We need the clear layer between a chiller's steel fascia and its printed label. It closes the label's two cut-out windows against wet fingers and holds a coloured pane behind each.

From the label's centre, x right, y up:
- Label: 234.5 x 70, glued on the front. The fascia behind is flat over 236 x 82.
- Windows: 51.7 x 20 at (-60.9, 9); 7 x 17 at (96, -11.5).
- Panes: 55 x 23 and 15 x 25, on the same centres, flush with the fascia's face in openings 1 mm larger.
- Switch buttons: 3.5 across, standing 0.5 in front of the fascia, travel 0.25, at (-18.9, 5.8), (-3.9, 12.7), (-3.9, -1.1) and (-3.9, -19.6). The fascia has 10 mm holes there. The label's keys are embossed 0.5 high.
- Indicator lamps shine through the fascia at x -92 and -30, y 3 and 15.

1,500 a year.

Clear polyester film, 0.3 mm thick, covers the label's whole outline. It runs unbroken over both windows, so there is no joint at the surface for liquid to enter, and it bridges the 0.5 mm gaps round the panes. Each pane is glued to its back and needs no frame or clips. The indicator lamps simply shine through.

Only the keys need openings. The buttons stand 0.5 mm proud, more than the film's thickness, and would lift it. Four 10 mm holes match those in the fascia. The film also spaces the label: the inside of an embossed key lies 0.3 + 0.5 = 0.8 mm in front of the fascia, 0.3 mm clear of the button, so no key is held down.

The film is laser cut, which needs no die and suits this volume.

The part in CadQuery (millimetres):

```python
"""Window film."""

import cadquery as cq

OVERLAY, OVERLAY_Z, FILM = (234.5, 70), 432, 0.3
KEY_HOLE = 10
KEYS = {"set": (-18.9, 437.8), "up": (-3.9, 444.7), "down": (-3.9, 430.9), "power": (-3.9, 412.4)}

KEY_PLACES = [(x, z - OVERLAY_Z) for x, z in KEYS.values()]

result = (
    cq.Workplane("XY")
    .rect(*OVERLAY)
    .extrude(FILM)
    .pushPoints(KEY_PLACES)
    .circle(KEY_HOLE / 2)
    .cutThruAll()
)
```
